A connector box stands on the flat top of a motor frame and has to keep coolant and oil out of the leads inside. Design the seal between them.

The origin is the middle of the box's four screws, which stand at ±17.45 mm both ways. The box's foot reaches 24 mm to the back, 36 mm to the front and 47.4 mm across, with 1.5 mm corners and 3.5 mm walls. Round each screw a metal land, 5.4 mm in diameter, stands 1.15 mm below the foot and rests on the frame; it must keep bare contact for earthing. The screws come down from the receptacle on top of the box, through posts that are 6.6 mm across at the foot; nothing seals their heads, so coolant can run down the holes. The leads come up through a grommet whose lip is 12.6 mm long by 25.6 mm across with 5.3 mm corners, centred 11.5 mm behind the origin. We build 5,000 boxes a year.

The lands fix the gap at 1.15 mm, so the sheet's thickness sets the squeeze. From 1.5 mm it is (1.5 − 1.15) / 1.5 = 23%, however hard the screws are pulled. NBR stands oil and coolant.

The outline follows the box's foot, 60 × 47.4 mm, and the rim is as wide as the 3.5 mm wall, so all of it is pressed. At each screw a lug grows inward from the rim with a 5.8 mm hole. That leaves 0.2 mm round the land, which touches bare metal, and 2 mm of rubber round the hole. The lugs stay clear of the grommet's lip. Where they meet the rim, the corners are rounded by 1 mm.

The seal round the screws needs wider posts on the box. Toward the leads, a lug is pressed only under the box's post. With 6.6 mm posts that is (6.6 − 5.8) / 2 = 0.4 mm, and a hole that sits 0.2 mm off leaves half of that against coolant from the screw hole, which is not good enough. The box's designer is therefore asked to make the posts 8.6 mm across at the foot, which presses (8.6 − 5.8) / 2 = 1.4 mm, and still 1.2 mm with the hole 0.2 mm off. The lugs are drawn to suit: they are 9.8 mm across and reach (9.8 − 8.6) / 2 = 0.6 mm past such a post. Until the box has these posts, the seal round its screws is not good enough, and no box should be built.

It is flat, with no feature across its thickness, so a steel-rule die cuts it from sheet.

The model, in build123d:

```python
"""Box gasket."""

from math import copysign, radians, tan
from build123d import *

CORE_DRAFT = 2.5
GASKET_T = 1.5
LAND_D, LAND_PLAY = 5.4, 0.4  # a land round each screw stands through the gasket and sets its squeeze
BOX_BACK = -24
BOX_FRONT = 36
BOX_FRONT_TOP = 31
BOX_W = 47.4
BOX_H = 27.5
BOX_EDGE_R = 1.5
BOX_WALL = 3.5
BOX_ROOM_R = 3
POWER = dict(thread=38.1, flange=44.5, holes=34.9, hole=3.7, barrel=20.6, stub=34, pins=18.6)  # shell 24, 1 1/2-18 UNEF


def slope(angle):
    return tan(radians(angle))


def square_of(spacing):
    return [(x * spacing / 2, y * spacing / 2) for x, y in ((1, 1), (-1, 1), (-1, -1), (1, -1))]


BOX_POSTS = square_of(POWER["holes"])


def box_room(z):
    """The inside of the box at height z."""
    side = z * slope(CORE_DRAFT)
    back, front = BOX_BACK + BOX_WALL + side, BOX_FRONT - BOX_WALL - z * (BOX_FRONT - BOX_FRONT_TOP) / BOX_H
    with BuildSketch(Plane.XY.offset(z)) as room:
        with Locations(((back + front) / 2, 0)):
            RectangleRounded(front - back, BOX_W - 2 * (BOX_WALL + side), BOX_ROOM_R)
    return room.sketch


def box_posts(d, reach, plane):
    """The four posts round the screws, each joined to its side wall."""
    with BuildSketch(plane) as posts:
        for x, y in BOX_POSTS:
            with Locations((x, y)):
                Circle(d / 2)
            with Locations((x, y + copysign(reach / 2, y))):
                Rectangle(d, reach)
    return posts.sketch


lug = LAND_D + LAND_PLAY + 4  # reaches past the 8.6 mm posts asked of the box
with BuildPart() as gasket:
    with BuildSketch() as sketch:
        with Locations(((BOX_BACK + BOX_FRONT) / 2, 0)):
            RectangleRounded(BOX_FRONT - BOX_BACK, BOX_W, BOX_EDGE_R)
        add(box_room(0), mode=Mode.SUBTRACT)
        add(box_posts(lug, BOX_WALL, Plane.XY))
        fillet([v for v in sketch.faces()[0].inner_wires()[0].vertices() if v.X < BOX_FRONT - 2 * BOX_WALL and (abs(v.Y) > BOX_W / 2 - BOX_WALL - 0.1 or v.X < BOX_BACK + BOX_WALL + 0.1)], 1)
        with Locations(*BOX_POSTS):
            Circle((LAND_D + LAND_PLAY) / 2, mode=Mode.SUBTRACT)
    extrude(amount=GASKET_T)

result = gasket.part
```
